This block holds the knob end of a stage's lead screw. Datum: the screw's axis and the block's front face.

- **Below:** a plate's top lies 28 mm under the axis; its edge is 2 mm outboard of it. M4 screws come up through the plate 5 and 17 mm inboard, 10 mm back.
- **Inside:** two 8 x 22 x 7 mm angular-contact bearings, clamped by their outer rings from behind. The retainer is 38 x 23.5 x 3 mm with R7 corners and M3 button-head screws at ±12.5 across and ±7 up. A 12 mm spacer passes through the front.
- **Around:** a sheet cover, its inner faces 31.8 mm outboard, 32.3 mm inboard and 30.8 mm above the axis. Its inboard side ends 15 mm below the axis. Its M3 screws enter from outboard at ±22 mm height, 10 mm back.
- **Behind:** a moving nut comes within 25 mm of the front face, and the screw heads on it within 22 mm.

A hand may lean down with 150 N, 95 mm in front. Make 150 a year.

Start with the depth. A 2 mm shoulder, a 13.4 mm bearing bore and a 4.6 mm retainer pocket add up to 20 mm, which keeps 5 mm from the nut and 2 mm from its screw heads. Two of those heads face the retainer's screws, and there it is tighter: shoulder, bearings, retainer and 1.65 mm button heads reach 2 + 14 + 3 + 1.65 = 20.65 mm, which leaves 1.35 mm. Cap heads, 3 mm high, would touch. The bore is shallower than the 14 mm bearing pair, so the rings stand 0.6 mm proud and the retainer presses on them, not on the pocket's floor. An 18 mm hole through the shoulder clears the spacer.

I mill the block from 6061-T6. Both bearings share one 22 mm bore, cut from one side, so they are in line.

The sole sits on the plate, and a lip hooks 2 mm down over its edge to locate the block sideways. The leaning hand tips it about its front edge: 150 N x 95 mm / 10 mm = 1.4 kN, or 0.7 kN on each M4 screw. Their threads are 10 mm deep. The outer faces follow the cover, with two M3 threads for it.

The model, in build123d:

```python
"""Y fixed block."""

from build123d import *

MIDDLE_Z = 60
LEAD_IN = 0.5
MIDDLE_EAR_X = -178
MIDDLE_EDGE_T = 6
Y_SCREW_X = -176
Y_SCREW_Z = 94
FIXED_BEARING = (8, 22, 7)  # 708, a preloaded pair back to back
FIXED_SHOULDER_D = 18
FIXED_SHOULDER_T = 2
FIXED_SEATS = (FIXED_SHOULDER_T, FIXED_SHOULDER_T + FIXED_BEARING[2])
RETAINER_Z = FIXED_SEATS[1] + FIXED_BEARING[2]
RETAINER_L = 38
RETAINER_W = 23.5
RETAINER_FLOOR = RETAINER_Z - 0.6  # the rings stand proud of it, even a matched pair that is 0.5 under its width
RETAINER_SCREWS = [(x, y) for x in (-12.5, 12.5) for y in (-7, 7)]  # at 0.25 N m they nip the rings with 1.6 kN
BLOCK_T = 20
COVER_T = 1.2
Y_COVER_IN = -33.5
Y_COVER_OUT = 33
Y_COVER_TOP = 32
Y_COVER_BOTTOM = -30
COVER_SCREWS = (-22, 22)
BLOCK_CORNER = 1.5
Y_TOE_L = 2
Y_TOE_H = 7
Y_BLOCK_SCREWS = (-171, -159)
PITCH = {2: 0.4, 2.5: 0.45, 3: 0.5, 4: 0.7, 5: 0.8, 6: 1, 8: 1.25}
X, Y, Z = Vector(1, 0, 0), Vector(0, 1, 0), Vector(0, 0, 1)
CUT, ORIGIN = Mode.SUBTRACT, [(0, 0, 0)]


def on(z, places):
    return [(x, y, z) for x, y in places]


def oblong(u0, u1, v0, v1, r=0):
    return [(u0, v0, r), (u1, v0, r), (u1, v1, r), (u0, v1, r)]


def outline(corners):
    """A sketch through corners (u, v) or (u, v, radius)."""
    face = Face(Wire.make_polygon([c[:2] for c in corners]))
    for u, v, *r in corners:
        if r and r[0]:
            face = face.fillet_2d(r[0], [min(face.vertices(), key=lambda p: abs(p.X - u) + abs(p.Y - v))])
    return face


def prism(corners, start, end, way=Z, mode=Mode.ADD):
    """Extrudes a sketch of (x, y) along Z, of (x, z) along Y or of (y, z) along X."""
    plane = Plane.XY if way == Z else Plane.XZ if way == Y else Plane.YZ
    extrude(Pos(way * start) * (plane * outline(corners)), end - start, dir=way, mode=mode)


def rods(places, way, d, length, mode=Mode.ADD):
    with Locations(*[Plane(tuple(p), z_dir=way) for p in places]):
        Cylinder(d / 2, length, align=(Align.CENTER, Align.CENTER, Align.MIN), mode=mode)


def drill(places, way, d, depth):
    rods(places, way, d, depth, CUT)


def tap(places, way, size, depth, through=False):
    """Tapped holes; a blind one is drilled three pitches deeper."""
    drill(places, way, size, depth)
    if not through:
        drill(places, way, size - PITCH[size], depth + 3 * PITCH[size])


def bore(place, way, d, depth):
    """A seat with its lead-in."""
    drill([place], way, d, depth)
    with Locations(Plane(tuple(place), z_dir=way)):
        Cone(d / 2 + LEAD_IN, d / 2, LEAD_IN, align=(Align.CENTER, Align.CENTER, Align.MIN), mode=CUT)


def retainer_edge(play=0):
    u, v = RETAINER_L / 2 + play, RETAINER_W / 2 + play
    return oblong(-u, u, -v, v, 7)


def bearing_pair_seat():
    """One bore takes both bearings; the retainer bears on their outer rings alone, and clamps them on its shoulder."""
    drill(ORIGIN, Z, FIXED_SHOULDER_D, BLOCK_T)
    bore((0, 0, RETAINER_FLOOR), -Z, FIXED_BEARING[1], RETAINER_FLOOR - FIXED_SHOULDER_T)
    prism(retainer_edge(0.25), RETAINER_FLOOR, BLOCK_T, mode=CUT)
    tap(on(RETAINER_FLOOR, RETAINER_SCREWS), -Z, 3, 7.5)


def y_block_blank(thick):
    inner, outer, top = Y_COVER_IN + COVER_T, Y_COVER_OUT - COVER_T, Y_COVER_TOP - COVER_T
    sole, shoulder, toe = MIDDLE_Z + MIDDLE_EDGE_T - Y_SCREW_Z, Y_SCREW_X - MIDDLE_EAR_X, Y_COVER_IN - Y_TOE_L
    prism([(toe, sole), (shoulder, sole), (shoulder, Y_COVER_BOTTOM), (outer, Y_COVER_BOTTOM), (outer, top, BLOCK_CORNER),
           (inner, top, BLOCK_CORNER), (inner, sole + Y_TOE_H), (toe, sole + Y_TOE_H)], 0, thick)
    tap([(Y_SCREW_X - x, sole, thick / 2) for x in Y_BLOCK_SCREWS], Y, 4, 10)
    tap([(outer, y, thick / 2) for y in COVER_SCREWS], -X, 3, 6.5)


with BuildPart() as block:
    y_block_blank(BLOCK_T)
    bearing_pair_seat()

result = block.part
```
